The thumb of a prosthetic hand swings 95° about an axis along the palm. This part carries it. Measure along that axis from the thumb's knuckle, plus toward the fingers, and sideways from the axis, plus toward the thumb's tip.

- Rear: a drive shaft with a 3.97 mm square, from −18 to −13.5 mm, and an M2 cross thread at −15.5. A nut turns with it just behind −18.
- Front: a flanged 3 × 7 × 3 mm ball bearing, its seat starting at 13.5 mm.
- Thumb: its foot and a 1.5 mm plate under it are held by two M2.5 countersunk screws at 2.8 and 8.8 mm. The plate's underside lies at −8 mm sideways.
- Stop: a fixed 3 mm pin parallel to the axis, reaching from 14 mm forward. With the thumb at the start of its swing, it is 7.14 mm toward the tip and 6.54 mm behind the axis. It has to end the swing both ways.

A clutch limits the drive's torque to 2.2 N m. 100 a year.

Shaft and bearing are in line, but the thumb's seat lies 8 mm to one side, so the part becomes a cranked bracket. I profile it from one side out of 10 mm of aluminium 7075-T6. Both bores are made in one line.

The rear bore is broached to a 4 mm square. The square takes the torque; an M2 screw through one wall only draws a flat tight. The floor under the thumb is 3.5 mm thick, enough to sink the countersunk heads.

The front ear is 3 mm thick, like the bearing. It is rounded about the axis, except for a toe that runs on to 8.1 mm. The back of the ear is one flat face, 5 mm behind the axis. It meets the pin at both ends of the swing, so one pin does for two stops. At 2.2 N m the pin presses with 2.2 / 0.00714 = 308 N. The toe is 2.2 mm thick. Even without the fillet at its root it would bend with only about 270 MPa, against a yield of 503.

The part in CadQuery (millimetres):

```python
"""Thumb carrier."""

from math import radians, tan
import cadquery as cq

ROTATOR_RANGE = 95
SPIGOT_SCREW_X = -15.5
SPIGOT_SQUARE = 4
CARRIER_W = 10
CARRIER_BACK = -11.5
CARRIER_SEAT = -8
CARRIER_EAR = (13.5, 16.5)
THUMB_SCREWS = (2.8, 8.8)
STOP_D = 3
PIVOT_BEARING_D = 7
STOP_DROP = (CARRIER_W + STOP_D) / 2 + 0.04
STOP_AT = (STOP_DROP * tan(radians(ROTATOR_RANGE / 2)), -STOP_DROP)  # the back of the carrier's ear meets it at both ends of the range

CARRIER_REAR, SQUARE_END = -18, -9

(ear0, ear1), half, toe = CARRIER_EAR, CARRIER_W / 2, STOP_AT[0] + 1

# Corners are (x, y), or (x, y, radius) where they are rounded.
corners = [(CARRIER_REAR, -4.5), (-13.5, -4.8, 3), (-1.5, CARRIER_BACK, 3), (ear1, CARRIER_BACK, 2), (ear1, toe), (ear0, toe),
           (ear0, CARRIER_SEAT, 1.55), (-2.6, CARRIER_SEAT, 1.6), (-10.5, -1.5, 3), (-14.8, 3.6, 8), (-17.2, 8), (CARRIER_REAR, 8)]
carrier = cq.Workplane("XY").polyline([c[:2] for c in corners]).close().extrude(half, both=True)
for x, y, r in [c for c in corners if len(c) == 3]:
    carrier = carrier.edges("|Z").edges(cq.selectors.NearestToPointSelector((x, y, 0))).fillet(r)

# rounds the ear above its toe
ear_cut = (
    cq.Workplane("YZ", origin=(ear0, 0, 0))
    .moveTo(-2, half)
    .lineTo(0, half)
    .tangentArcPoint((half, 0), relative=False)
    .lineTo(half, -2.8 + 1.6)
    .tangentArcPoint((half + 1.6, -2.8), relative=False)
    .lineTo(10, -2.8)
    .lineTo(10, 7)
    .lineTo(-2, 7)
    .close()
    .extrude(ear1 - ear0)
)
carrier = carrier.cut(ear_cut)

# Spigot socket: a round bore, then the square
spigot = cq.Workplane("YZ", origin=(CARRIER_REAR, 0, 0))
bore = spigot.circle((SPIGOT_SQUARE + 0.1) / 2).extrude(SQUARE_END - CARRIER_REAR)
square = (
    cq.Workplane("YZ", origin=(CARRIER_REAR, 0, 0))
    .rect(SPIGOT_SQUARE, SPIGOT_SQUARE)
    .extrude(SQUARE_END - CARRIER_REAR)
    .edges("|X")
    .fillet(0.2)
)
carrier = carrier.cut(bore).cut(square)

# Pivot bearing, spigot screw and thumb screws
carrier = (
    carrier
    .copyWorkplane(cq.Workplane("YZ", origin=(ear1, 0, 0)))
    .pushPoints([(0, 0)])
    .hole(PIVOT_BEARING_D, ear1 - ear0)
    .copyWorkplane(cq.Workplane("XY", origin=(0, 0, half)))
    .pushPoints([(SPIGOT_SCREW_X, 0)])
    .hole(2.2, half - 1)
    .copyWorkplane(cq.Workplane("XZ", origin=(0, CARRIER_BACK, 0)))
    .pushPoints([(x, 0) for x in THUMB_SCREWS])
    .cskHole(2.7, 5.7, 90, CARRIER_SEAT - CARRIER_BACK)
)

result = carrier
```
